A 12 kV outdoor circuit breaker stands its live parts on insulating poles. This lower half joins the live upper half to the earthed steel roof, and a moving rod runs through it. Heights count from the roof.

- Roof: four M10 bolts from below, on a 120 mm circle. A guide disc, 75 mm across and 8 mm high, lies in the middle.
- On the axis, an insulating rod with 48 mm sheds and a spring with 45 mm seats move up and down.
- Screw heads of the live braid hang down to 291 mm, up to 40 mm off the axis. The braid's foot lies above them, from 301 mm, and reaches 43 mm off the axis.
- Upper half: joint at 302 mm, bore 96 mm, five M8 threads on a 126 mm circle, one of them straight above a roof bolt.
- Load: 500 N sideways from the conductor, at 660 mm, and 2,330 N upward from the contact.
- Creepage from the upper half to the roof: at least 372 mm.
- Both joints keep out rain; −40 to 40 °C.
- Yearly need: 3,600.

The piece is a hollow post that must insulate and resist bending. I cast it in epoxy by pressure gelation, with four M10 inserts in its foot.

Bending is worst where the 94 mm neck meets the foot: 500 N × 0.6 m = 300 N m, or 4.6 N/mm² with a bore of 63 mm. The contact's 2,330 N add 0.6. Five sheds, 128 and 118 mm across, bring the surface from roof to flange to about 415 mm.

The bore narrows from 64 mm at the foot to 58 mm near the top, which leaves 5 mm round the rod's sheds. Above that it flares to 89 mm, to clear the braid's foot and screw heads. Two cores meet at the narrowest place, and each draws out of its own end.

Grooves 2.3 mm deep squeeze 3 mm sealing cords. The lower groove runs outside the bolts, so their holes in the roof are sealed too. A spigot of 95.4 mm centres the upper half, and five 9 mm holes in the flange take its screws.

The recess for the guide disc is 8.5 mm deep, 0.5 mm more than the disc's height. If it were just 8 mm, with 0.2 mm of tolerance on each, the disc could hold the foot up to 0.4 mm off the roof and ease the lower cord's squeeze from 0.7 to 0.3 mm. At 8.5 mm, at least 0.1 mm stays free above the disc, and the foot stands on the roof.

The part in CadQuery (millimetres):

```python
"""Lower housing."""

import math
import cadquery as cq


def polar(radius, angle):
    return (radius * math.cos(math.radians(angle)), radius * math.sin(math.radians(angle)))


CLEARANCE = {3: 3.4, 4: 4.5, 5: 5.5, 6: 6.6, 8: 9, 10: 11}  # holes for screws
POLE_FOOT_D, POLE_FOOT_H, NECK_D, NECK_Z = 160, 55, 94, 63
FLANGE_Z = 278
SPLIT_Z = 302
COLLAR_D = 150
LOWER_SHED_Z, LOWER_SHED_PITCH, LOWER_SHEDS = 92, 27.5, (128, 118, 128, 118, 128)
SHED_TIP, SHED_SLOPE, SHED_DRAFT = 2.6, 18, 3
POLE_BOLTS = [polar(60, angle) for angle in (0, 180, 90, 270)]  # the last two also carry the breaker's mechanism, which hangs under the roof
FLANGE_BOLTS = [polar(63, 270 + 72 * k) for k in range(5)]
FOOT_INSERT = (16, 34)
WAIST = (14, 8)
CHAMBER_D = 96
SPIGOT_H = 3
ROD_ROOM_D = 58
CORD, BASE_RING_D, FLANGE_RING_D, GROOVE_W, GROOVE_DEPTH = 3, 143, 103, 4, 2.3  # O-rings
CUP_GUIDE_D = 76
CUP_GUIDE_T = 8
CUP_RECESS = CUP_GUIDE_T + 0.5  # deeper than the guide disc, so that the foot always stands on the roof


def corners_of(wire, points):
    return [vertex for vertex in wire.Vertices() if any(math.dist(vertex.toTuple(), point) < 0.001 for point in points)]


def revolved(*corners):
    """Half a section, as (radius, z), revolved about z; a third number rounds that corner."""
    wire = cq.Wire.makePolygon([cq.Vector(corner[0], 0, corner[1]) for corner in corners], close=True)
    for radius in sorted({corner[2] for corner in corners if len(corner) > 2}):
        points = [(corner[0], 0, corner[1]) for corner in corners if corner[2:] == (radius,)]
        wire = wire.fillet2D(radius, corners_of(wire, points))
    return cq.Workplane("XZ").newObject([wire]).toPending().revolve(360, (0, 0, 0), (0, 1, 0))


def sheds(core_d, first_z, pitch, diameters):
    """Corners of a row of sheds, from the bottom up."""
    corners = []
    for k, d in enumerate(diameters):
        z, reach = first_z + k * pitch, (d - core_d) / 2
        corners += [(core_d / 2, z - SHED_TIP / 2 - reach * math.tan(math.radians(SHED_DRAFT)), 2),
                    (d / 2, z - SHED_TIP / 2, 1.4), (d / 2, z + SHED_TIP / 2, 1.4),
                    (core_d / 2, z + SHED_TIP / 2 + reach * math.tan(math.radians(SHED_SLOPE)), 3)]
    return corners


def waisted(d, length):
    """What is cast into resin, up from z = 0: a waist against pulling, a round end. The shank is knurled against turning."""
    r, (near, far) = d / 2, (length - edge for edge in WAIST)
    return revolved((0, 0), (r, 0), (r, near), (r - 1, near + 1), (r - 1, far - 1), (r, far), (r, length, 3), (0, length))


foot, neck, collar, spigot, room = POLE_FOOT_D / 2, NECK_D / 2, COLLAR_D / 2, CHAMBER_D / 2 - 0.3, ROD_ROOM_D / 2
housing = revolved((CUP_GUIDE_D / 2, 0), (foot, 0), (foot - 1, POLE_FOOT_H, 6), (neck, NECK_Z, 9),
                   *sheds(NECK_D, LOWER_SHED_Z, LOWER_SHED_PITCH, LOWER_SHEDS),
                   (neck, FLANGE_Z, 5), (collar - 1, FLANGE_Z, 2), (collar, SPLIT_Z, 1.5), (spigot, SPLIT_Z),
                   (spigot, SPLIT_Z + SPIGOT_H), (spigot - 3, SPLIT_Z + SPIGOT_H), (spigot - 3.5, SPLIT_Z - 4), (spigot - 7, FLANGE_Z + 11, 4),
                   (room, FLANGE_Z - 4, 6), (room + 3, CUP_RECESS), (CUP_GUIDE_D / 2, CUP_RECESS))
for ring_d, z in ((BASE_RING_D, 0), (FLANGE_RING_D, SPLIT_Z - GROOVE_DEPTH)):
    groove = (cq.Workplane("XY", origin=(0, 0, z))
              .circle((ring_d + CORD + GROOVE_W) / 2).circle((ring_d + CORD - GROOVE_W) / 2).extrude(GROOVE_DEPTH))
    housing = housing.cut(groove)
anchor = waisted(*FOOT_INSERT)
for x, y in POLE_BOLTS:
    housing = housing.cut(anchor.translate((x, y, 0)))
housing = housing.cut(cq.Workplane("XY", origin=(0, 0, FLANGE_Z)).pushPoints(FLANGE_BOLTS)
                      .circle(CLEARANCE[8] / 2).extrude(SPLIT_Z - FLANGE_Z))

result = housing
```
